Background: a robot's main rubber track runs on toothed wheels, and when the robot turns on the spot the track tries to slide off outward. This part stops it there, one at each of four wheels.

Requirements, from the wheel's outer end face:
1. The face is a toothed rim from radius 111 to 127 mm, with three M4 threads, 10 mm deep, evenly spaced on a 232 mm circle.
2. The track's edge is flush with that face. Its inner side is at radius 127 mm, its back at 135 and its cleats end at 145.
3. The tyre's sidewall starts 35 mm further out.
4. In a turn the track pushes outward with up to 430 N, spread along its wrap.
5. It comes off with hand tools to change a track, and works in mud and grit.
6. 200 a year.

A flat washer does this, so I cut it by laser from 4 mm 6061-T6, with no machining.

The outside is 290 mm across, level with the tops of the cleats, so the track's whole edge has something to lean on. The bore is 216 mm. That reaches 3 mm inside the wheel's rim and leaves 5.75 mm of metal inside each screw hole; a bore flush with the rim would leave 2.75.

Three 4.5 mm holes take the M4 screws. The ring is pushed away from the wheel, so it bends between screws 201 mm apart. With all 430 N on one such span, 430 × 201 / 8 = 10.8 N m on the 32.5 × 4 mm left beside a screw hole gives 125 MPa. The ring's curve adds twist to that, so the first ones should be tested in hard turns. At 4 mm it stays 31 mm clear of the tyre.

CAD program (FreeCAD, mm):

```python
"""Guide ring."""

import math
import FreeCAD as App
import Part
from FreeCAD import Vector

CLEAR = {3: 3.4, 4: 4.5, 5: 5.5, 6: 6.6, 8: 9.0}  # ISO 273
SPROCKET_RIM = 111
GUIDE_PCD = 232
GUIDE_D = 290
GUIDE_T = 4


def ring(pcd, count, start=0):
    return [(pcd / 2 * math.cos(math.radians(start + 360 * k / count)), pcd / 2 * math.sin(math.radians(start + 360 * k / count))) for k in range(count)]


def clearance(points, size, depth):
    return [Part.makeCylinder(CLEAR[size] / 2, depth + 2, Vector(x, y, -1)) for x, y in points]


guide = Part.makeCylinder(GUIDE_D / 2, GUIDE_T)
bore = Part.makeCylinder(SPROCKET_RIM - 3, GUIDE_T + 2, Vector(0, 0, -1))
guide = guide.cut([bore] + clearance(ring(GUIDE_PCD, 3), 4, GUIDE_T))

result = guide
Part.show(result)
```
